- On/off control of a pool robot: turned by a finger through 90°, it carries a 10 × 3 mm ferrite disc magnet to or from a reed switch under the sealed roof.
- Datum: pivot axis and floor of the well; angles anticlockwise from +x, seen from above.
- Pivot pin 4 mm. Well 32 mm across. A cap's boss limits the height at the pivot to 4.8 mm.
- Magnet centre 9 mm from the axis: at −45° for off, −135° for on, close to the floor.
- A 3 mm peg, 2.4 mm high, stands at 90°, 9 mm out; it may end the travel.
- V notches in the well's wall, at 24° for off and −66° for on, 16.8 mm deep from the axis.
- The cap hides everything less than 6 mm behind (+y of) the axis.
- Runs wet, with grit. 40,000 a year.

Two positions that can be felt call for a spring, and a separate one would corrode or get lost. I mould the wheel in acetal and cut part of its own rim free as an arm, 1.8 mm thick and 13.5 mm long.

A round nose on the arm reaches 16.7 mm from the axis. Between the notches the 32 mm well pushes it in by 0.7 mm, a strain of about 1.3 %, which acetal bears repeatedly.

When the nose goes in by 0.7 mm, the tip beyond it moves about 0.9 mm. The slot's inner wall is therefore at x = 10.5 mm, which frees 1.28 mm at the tip and leaves nearly 0.4 mm for grit and moulding tolerance. At x = 11 mm only 0.78 mm would be free, and the 0.1 mm of play on the pivot would just about make up the difference, with nothing to spare. The wall between slot and core is 1.5 mm thick.

The wheel is 31 mm across and 4.5 mm thick, which leaves 0.3 mm under the cap's boss. It is cored from below to a 1.6 mm web. Two ribs there meet the peg and end the turn. The magnet presses into a pocket from below, gripped by six crush ribs and sunk 0.3 mm so that it does not rub.

A 6 mm high knob at the rim stays behind the cap at both ends. The arm only clicks in over the last few degrees; it does not bring the wheel home from farther off.

The part in FreeCAD (millimetres):

```python
"""Switch wheel. Knob toward +y, magnet toward -y; two ribs meet the shell's peg. At +x the rim is cut free as a spring that clicks into a notch at both ends."""

import math
import FreeCAD as App
import Part
from FreeCAD import Vector

SWITCH_D = 31
SWITCH_T = 4.5
SWITCH_TURN = 90
MAGNET = (10, 3)
MAGNET_R = 9
MAGNET_SUNK = 0.3
DETENT_ARM, DETENT_ANGLE, DETENT_R, DETENT_REACH = (1.8, 6.5, -7), -21, 1.5, 16.7  # the arm: thickness, y of root and tip


def tan(degrees):
    return math.tan(math.radians(degrees))


def polar(r, degrees):
    return r * math.cos(math.radians(degrees)), r * math.sin(math.radians(degrees))


def pad(x, y, size, z0, z1, r, draft=1.0):
    """Feature: a rounded rectangular pad at (x, y), of that size at z0 and narrowing toward z1."""
    wires = []
    for z, inset in ((z0, 0), (z1, (z1 - z0) * tan(draft))):
        dx, dy = size[0] / 2 - r, size[1] / 2 - r
        corners = [(dx, dy), (-dx, dy), (-dx, -dy), (dx, -dy)]
        arcs = [
            Part.makeCircle(r - inset, Vector(x + cx, y + cy, z), Vector(0, 0, 1), 90 * i, 90 * i + 90)
            for i, (cx, cy) in enumerate(corners)
        ]
        edges = []
        for i, arc in enumerate(arcs):
            start = arc.valueAt(arc.LastParameter)
            following = arcs[(i + 1) % 4]
            end = following.valueAt(following.FirstParameter)
            edges += [arc, Part.LineSegment(start, end).toShape()]
        wires.append(Part.Wire(edges))
    return Part.makeLoft(wires, True, True)


def turned(points):
    """Feature: a profile of (radius, height) revolved about z."""
    corners = [Vector(x, 0, z) for x, z in points]
    face = Part.Face(Part.makePolygon(corners + corners[:1]))
    return face.revolve(Vector(0, 0, 0), Vector(0, 0, 1), 360)


r, cored, (thick, root, tip) = SWITCH_D / 2, SWITCH_T - 1.6, DETENT_ARM

slot = Part.makeCylinder(r - thick, SWITCH_T)
slot = slot.common(Part.makeBox(10, root - tip, SWITCH_T, Vector(r - 5, tip, 0)))  # the arm's tip goes in by 0.9
slot = slot.fuse(Part.makeBox(10, 1.2, SWITCH_T, Vector(r - 5, tip - 1.2, 0))).removeSplitter()

p = turned([(2.1, 0), (4.2, 0), (4.3, cored), (r - thick - 0.1, cored), (r - thick, 0), (r, 0), (r - 0.05, SWITCH_T), (2.1, SWITCH_T)])

added = []
for s in (1, -1):
    rib = Part.makeBox(12, 1.5, cored, Vector(8.4 - 6, s * 2.25 - 0.75, 0))
    rib.rotate(Vector(0, 0, 0), Vector(0, 0, 1), 90 + s * SWITCH_TURN / 2)
    added.append(rib)

wall = [Vector(x, y, 0) for x, y in [(9, -10.8), (12.8, -6.5), (12.8, 6.5), (9, 10.8), (9, -10.8)]]
added.append(Part.Face(Part.makePolygon(wall)).extrude(Vector(0, 0, cored)))  # the wall behind the slot
added.append(Part.makeCylinder(MAGNET[0] / 2 + 1.4, cored, Vector(0, -MAGNET_R, 0)))
p = p.multiFuse(added).removeSplitter()

p = p.cut(Part.makeCylinder(MAGNET[0] / 2 + 0.1, MAGNET[1] + MAGNET_SUNK, Vector(0, -MAGNET_R, 0)))

added = []
for i in range(6):  # crush ribs grip the magnet
    x, y = polar(MAGNET[0] / 2 + 0.48, 60 * i)
    added.append(Part.makeCylinder(0.6, MAGNET[1] + MAGNET_SUNK, Vector(x, y - MAGNET_R, 0)))
added.append(Part.makeCylinder(DETENT_R, SWITCH_T, Vector(*polar(DETENT_REACH - DETENT_R, DETENT_ANGLE), 0)))
p = p.multiFuse(added).removeSplitter()

p = p.cut(slot)
p = p.fuse(pad(0, r - 2.4, (3, 4.4), SWITCH_T, SWITCH_T + 6, 1)).removeSplitter()

result = p
Part.show(result)
```
